Copper coils lie in the slots of a motor's steel core and must never touch it. Design the insulation between them. Radii are from the motor's axis.

- Slot: 16.3 mm wide at radius 57.5, 26.5 mm wide at radius 76.5, straight sides, corners rounded 1.5 mm. Its mouth, on the inner side, is 3.5 mm wide.
- Core length: 100 mm. At both ends a cap stands beside the slot, with a flat side 4 mm high before its edge rounds off.
- A closing strip, 13 mm wide and 1 mm thick, slides in over the mouth after winding.
- Supply 380 V from a drive; at least 4 mm of surface path from copper to core.
- Winding temperature class F; varnish dip after winding.
- The wire enters through the mouth on a 3 mm needle.
- Quantity: 18,000 a year.

The coil needs as much of the slot as possible, so the insulation must be thin and follow the walls. A class F polyester laminate 0.5 mm thick does this. It is cut flat on a steel-rule die and folded hot, so it keeps the slot's shape while the needle works.

The section runs round the bottom and both sides, then turns in under the tooth tips as two lips. They end 3.8 mm apart, just behind the edges of the 3.5 mm mouth, so the needle doesn't catch them. The 13 mm closing strip later laps each lip by 4.6 mm, which gives the surface path at the mouth.

At 108 mm long, the liner stands 4 mm out at each end. That gives the same path there, and stops where the cap's edge starts to round, so the wire doesn't press on the liner's end. Outer corners of 1.5 mm match the slot.

The part in OpenSCAD (millimetres):

```openscad
// Slot liner.

$fn = 96;
eps = 0.01;

SHEET = 0.5;  // the steel sheets of the core: thickness and count
SHEETS = 200;
STACK_L = SHEET * SHEETS;
TEETH = 12;
TOOTH_W = 14;
TOOTH_TIP = 57.5;
SLOT_BOTTOM = 76.5;
TOOTH_ANGLE = 360 / TEETH;
SLOT_MOUTH = 3.5;
SLOT_R = 1.5;
LINER_T = 0.5;
LINER_OUT = 4;
LINER_MOUTH = SLOT_MOUTH + 0.3;
LINER_L = STACK_L + 2 * LINER_OUT;

// Half the width of the slot at x, between the flanks of two teeth.
function slot_half_width(x) =
    x * tan(TOOTH_ANGLE / 2) - TOOTH_W / 2 / cos(TOOTH_ANGLE / 2);

// The slot that lies on +x, with rounded corners, drawn in by inset all round.
module slot(inset = 0) {
    tip = slot_half_width(TOOTH_TIP);
    bottom = slot_half_width(SLOT_BOTTOM);
    offset(r = SLOT_R - inset)
        offset(delta = -SLOT_R)
            polygon([
                [TOOTH_TIP, -tip],
                [SLOT_BOTTOM, -bottom],
                [SLOT_BOTTOM, bottom],
                [TOOTH_TIP, tip]
            ]);
}

module section() {
    difference() {
        slot();
        slot(LINER_T);
        // the mouth, between the liner's lips
        translate([TOOTH_TIP - eps, -LINER_MOUTH / 2])
            square([LINER_T + 2 * eps, LINER_MOUTH]);
    }
}

linear_extrude(height = LINER_L, center = true)
    section();
```
